An underwater vehicle has two lamps in its flooded nose. This is the housing that holds the LED dry and cools it.

Datum: front face of the plate that carries the lamp.

- Plate: 4.76 mm thick, tapped M20 × 1.
- LED: 25 W on a round copper board, 22 × 1.6 mm, with a 3.2 mm wire hole 6.3 mm off centre. In front of it a reflector, 23.8 mm across and 4.5 high, reaches the glass.
- Glass: 31 × 3.5 mm, its inner face 36.15 mm forward, sealed by a 27 × 1.5 mm O-ring.
- A retaining ring, M33 × 1 inside and 37 mm outside, clamps the glass.
- The nose leaves a well 38 mm across. Behind it, from 4 to 27 mm forward, buoyancy foam surrounds the lamp, in a hole 37.6 mm across at its narrowest.
- At the back a 4 mm lead enters, beside a 6 × 8 mm socket; both are to be sealed in resin.
- Water pressure 1.5 MPa, proof 1.9; up to 30 °C.
- 2,000 a year.

Heat and sealing both suit a solid piece of 6061-T6, turned from bar and anodised.

The LED sits on a 6 mm floor. Spreading 25 W outward through it costs about 25/(4π × 167 × 0.006) = 2 K, so the water round the body decides the temperature, and that needs a test in the nose, with the foam in place, as it hems that water in.

In front, a land 27 mm across carries the glass and centres the O-ring. It stands 1.15 mm high, which squeezes the 1.5 mm cord by 23%. Depth presses the glass on with 1.5 × 707 = 1,060 N, or 9 MPa on the land. Seat, land and M33 thread are cut in one chucking, so they run true.

Behind the floor, a 16 mm room 31 mm deep takes the lead, its splices and the socket in resin. One 3.2 mm hole passes the wires forward. The middle is turned down to 26 mm, which saves about 28 g. The M20 × 1 tail screws into the plate.

CAD program (FreeCAD, mm):

```python
"""Lamp body. The leads are potted in its tail; the water cools the LED through its floor"""

import FreeCAD as App
import Part
from FreeCAD import Vector

BREAK = 0.3
THREAD_CHAMFER = 0.7
LAND_H = 1.15
RELIEF_W = 2.5
RELIEF_DEEP = 0.8
SHORT_RELIEF = 2
LAMP_D = 36
LAMP_TAIL = (20, 7)
LAMP_POT = (16, 24)
LAMP_THREAD = 33
LAMP_THREAD_Z = (28, 35)
LAMP_LAND = 27
LAMP_WAIST = (26, 19)
LAMP_BORE = 24
LAMP_FLOOR = 30
LAMP_WIRE = (6.3, 3.2)
LAMP_L = LAMP_THREAD_Z[1] + LAND_H


def half_section(points):
    """The section of a round piece, from (radius, z) points."""
    corners = [Vector(x, 0, z) for x, z in points]
    return Part.Face(Part.makePolygon(corners + corners[:1]))


(tail, tail_l), (thread0, thread1), r, thread, waist = LAMP_TAIL, LAMP_THREAD_Z, LAMP_D / 2, LAMP_THREAD / 2, LAMP_WAIST[0] / 2
body = half_section([(0, -tail_l), (tail / 2 - THREAD_CHAMFER, -tail_l), (tail / 2, THREAD_CHAMFER - tail_l), (tail / 2, -SHORT_RELIEF),
                     (tail / 2 - RELIEF_DEEP, -SHORT_RELIEF), (tail / 2 - RELIEF_DEEP, 0), (waist - BREAK, 0), (waist, BREAK),
                     (waist, LAMP_WAIST[1]), (r, LAMP_WAIST[1] + r - waist), (r, thread0 - RELIEF_W), (thread - RELIEF_DEEP, thread0 - RELIEF_W),
                     (thread - RELIEF_DEEP, thread0), (thread, thread0), (thread, thread1 - THREAD_CHAMFER),
                     (thread - THREAD_CHAMFER, thread1), (LAMP_LAND / 2, thread1), (LAMP_LAND / 2, LAMP_L), (0, LAMP_L)]).revolve(Vector(0, 0, 0), Vector(0, 0, 1), 360)
body = body.cut(Part.makeCylinder(LAMP_BORE / 2, LAMP_L - LAMP_FLOOR, Vector(0, 0, LAMP_FLOOR)))
body = body.cut(Part.makeCylinder(LAMP_POT[0] / 2, LAMP_POT[1] + tail_l, Vector(0, 0, -tail_l)))
body = body.cut(Part.makeCylinder(LAMP_WIRE[1] / 2, LAMP_FLOOR - LAMP_POT[1], Vector(LAMP_WIRE[0], 0, LAMP_POT[1])))

result = body
Part.show(result)
```
